A drone's spray boom folds upward at a hinge on each side. You have the moving half; the fixed half is a fork. Origin at the pivot, x outward along the boom, z up.

The fork's slot is 10.1 mm wide and ends at x = -26. A 6 mm pivot screw crosses it at the origin. Inboard of x = -9 a bridge covers the slot, with its underside at z = 9; it should stop the boom both when level and after 90 degrees. A 5 mm pull pin crosses at x = -11.55, z = -4.5 and must lock both positions. The bridge's end face runs into the slot's sides with 3 mm corner radii. The fork is 26 mm round and ends at x = 9.

Outboard you hold a 20 mm thin-walled tube that starts at x = 20, with a 3 mm cross pin at x = 32. Somebody will lean on the nozzle: 20 N, 314 mm out. Sprayed and washed daily. 4,000 a year.

One bridge has to stop the boom twice, and that sets the blade's height. At 18 mm it reaches 9 mm to each side of the pivot. Level, its tail bears up against the bridge's underside; upright, its back meets the bridge's end face. The tail runs to x = -20, so it swings clear of the slot's end.

The pull pin passes through a 5.1 mm hole in the level tail. When the boom is upright, the same pin stands just behind the tail, with 0.05 mm to spare.

The blade is 10 mm thick for the 10.1 mm slot. Leaning on the nozzle makes 20 x 0.314 = 6.3 N m, about 14 MPa across the pivot hole.

Outboard is a 26 mm round with a blind 20.1 mm bore, 25 mm deep, where the tube is bonded and pinned. I turn it from 6061-T6 bar, mill the blade, ream the holes, and tumble and anodise it.

The model, in CadQuery:

```python
"""Boom tongue."""

import cadquery as cq

PIVOT_D = 6
TUBE_FIT = 20.1
FERRULE_D, FERRULE_DEPTH, FERRULE_PIN, FERRULE_PIN_D = 26, 25, 12, 3
SLOT_R = 3
TONGUE_W, TONGUE_H, TONGUE_TAIL, TONGUE_ROOT, TONGUE_SEAT, TONGUE_PLAY = 10, 18, -20, 16, 20, 0.1
BOOM_LOCK_D = 5
BOOM_LOCK_X, BOOM_LOCK_Z = -(TONGUE_H + BOOM_LOCK_D + TONGUE_PLAY) / 2, -4.5  # the pin passes through the open tongue, and behind the tail of the upright one


def cross_hole(x, z, d, length=120):
    return cq.Workplane("XZ").center(x, z).circle(d / 2).extrude(length / 2, both=True)


def ferrule(root, seat):
    """The socket with the blind bore that a boom tube is bonded and pinned in, with its lead-in."""
    mouth = seat + FERRULE_DEPTH
    return (
        cq.Workplane("XZ")
        .polyline([
            (root, 0),
            (root, FERRULE_D / 2),
            (mouth, FERRULE_D / 2),
            (mouth, TUBE_FIT / 2 + 0.5),
            (mouth - 0.5, TUBE_FIT / 2),
            (seat, TUBE_FIT / 2),
            (seat, 0),
        ])
        .close()
        .revolve(360, (0, 0), (1, 0))
        .cut(cross_hole(seat + FERRULE_PIN, 0, FERRULE_PIN_D))
    )


tongue = (
    cq.Workplane("XY")
    .box(TONGUE_ROOT - TONGUE_TAIL, TONGUE_W, TONGUE_H, centered=(False, True, True))
    .edges("|X")
    .fillet(SLOT_R + 0.2)
    .translate((TONGUE_TAIL, 0, 0))
    .union(ferrule(TONGUE_ROOT, TONGUE_SEAT))
    .cut(cross_hole(0, 0, PIVOT_D + 0.06))
    .cut(cross_hole(BOOM_LOCK_X, BOOM_LOCK_Z, BOOM_LOCK_D + 0.1))
)

result = tongue
```
